The user pulls this knob to draw back the push rod of a sausage stuffer before filling it, often with greasy fingers. It sits on the rear end of an 8 mm rod, on an M6 stud 9 mm long, and stays there for good. With the rod fully forward, the rod's shoulder is 19 mm behind the gun's last moving plate, so the fingers have little room to reach in. It takes only the hand's pull, none of the pressing load. 50,000 a year.

Greasy fingers need an edge to pull on, so the knob is a 29 mm head on a slim hub. The hub is 11.5 mm long and about 16 mm across, which leaves a lip more than 6 mm deep at the lobes and adds finger room to the 19 mm in front of it.

Seven rounded lobes, with flutes 2.5 mm deep between them, give grip for turning the knob onto its stud. The head is 8 mm thick and solid. A thermoplastic would sink in such a section, so I use bakelite, pressed in a hot mould that parts under the head. The flutes and hub are tapered to release.

Bakelite is too brittle for a small loaded thread. The knob is therefore moulded round a bought brass M6 insert, 9 mm in diameter and 12 mm long, with about 3 mm of wall round it.

The part in FreeCAD (millimetres):

```python
"""Knob."""

import FreeCAD as App
import Part
from FreeCAD import Vector

GAP = 0.2
KNOB_D, KNOB_T, KNOB_EDGE, HUB_D, HUB_L = 29, 8, 0.8, 15.5, 11.5
LOBES, LOBE_EDGE, FLUTE_D, FLUTE_DEPTH = 7, 1.5, 8, 2.5
INSERT_D = 9
INSERT_L = 12

head = Part.makeCone(KNOB_D / 2, KNOB_D / 2 - GAP, KNOB_T, Vector(0, 0, HUB_L))
flute = Part.makeCone(
    FLUTE_D / 2,
    FLUTE_D / 2 + GAP,
    KNOB_T,
    Vector((KNOB_D + FLUTE_D) / 2 - FLUTE_DEPTH, 0, HUB_L),
)
hub = Part.makeCone(HUB_D / 2, HUB_D / 2 + 2 * GAP, HUB_L)

flutes = [
    flute.rotated(Vector(0, 0, 0), Vector(0, 0, 1), i * 360 / LOBES)
    for i in range(LOBES)
]

knob = head.cut(flutes)
knob = knob.makeFillet(LOBE_EDGE, [e for e in knob.Edges if e.BoundBox.ZLength > 1])
top = max(knob.Faces, key=lambda f: f.CenterOfMass.z)
knob = knob.makeFillet(KNOB_EDGE, top.Edges)

knob = knob.fuse(hub)
bottom = min(knob.Faces, key=lambda f: f.CenterOfMass.z)
knob = knob.makeFillet(KNOB_EDGE, bottom.Edges)
knob = knob.makeFillet(
    LOBE_EDGE,
    [e for e in knob.Edges if e.isClosed() and abs(e.CenterOfMass.z - HUB_L) < GAP],
)

bore = Part.makeCylinder(INSERT_D / 2, INSERT_L)

result = knob.cut(bore)
Part.show(result)
```
